Two desk legs need a stiff tie just under the worktop. Each leg carries a steel channel, open downward, 60.5 mm wide inside; take the underside of its web as z = 0 and mid-desk as x = 0. The channels start at x = ±226 and run outward. Their sides have slots for M6 screws at x = ±255 and ±325, z = -19, with 20 mm of adjustment. The screws go in from outside, and nobody can hold a nut inside, because a 12 mm drive shaft with 24 mm collars at x = ±276 turns there, its axis at z = -15. The collars are tightened last, from below. Beyond x = ±400 the channel is kept for a gearbox. Knees need the space below z = -45. With 600 N spread between the legs, the tie sees up to 75 N m at mid-desk. Build rate: 20,000 desks a year.

The collars inside the tie must be reached from below, so a closed tube is out. A channel open downward, 60 mm wide and 34 deep, slides in between the sides of the leg channels and over the shaft.

In 2 mm sheet its section modulus is about 1,190 mm³, so 75 N m gives 63 MPa even without help from the board. That is low enough for plain DC01, bent in a progressive die with a radius of one thickness.

The length is 700 mm. Each end laps its leg channel by 124 mm and stops 50 mm short of the gearbox zone. Two screws a side, 70 mm apart, hold the joint against bending.

The eight 8.7 mm holes take M6 self-clinching nuts, pressed in before assembly. They sit on the inner faces beside the shaft, and every screw is then driven from outside with one key.

CAD program (CadQuery, mm):

```python
"""Crossbar."""

import cadquery as cq

OUTER = 60
HEAD_T = 4
BAR_T, BAR_H, BAR_L, BAR_W = 2, 34, 700, OUTER
BAR_BOLT_X = (255, 325)
BAR_BOLT_DROP = 23
CLINCH_HOLE = 8.7  # for an M6 self-clinching nut


def channel(width, height, sheet, length):
    """A channel hanging from its web, bent at a radius of one thickness."""
    base = cq.Workplane("XY", origin=(0, 0, -height))
    outside = (
        base.box(length, width, height, centered=(True, True, False))
        .edges("|X and >Z")
        .fillet(2 * sheet)
    )
    inside = (
        base.box(length, width - 2 * sheet, height - sheet, centered=(True, True, False))
        .edges("|X and >Z")
        .fillet(sheet)
    )
    return outside.cut(inside)


bolts = [(s * x, HEAD_T - BAR_BOLT_DROP) for s in (-1, 1) for x in BAR_BOLT_X]
holes = (
    cq.Workplane("XZ")
    .pushPoints(bolts)
    .circle(CLINCH_HOLE / 2)
    .extrude(BAR_W, both=True)
)
bar = channel(BAR_W, BAR_H, BAR_T, BAR_L).cut(holes)

result = bar
```
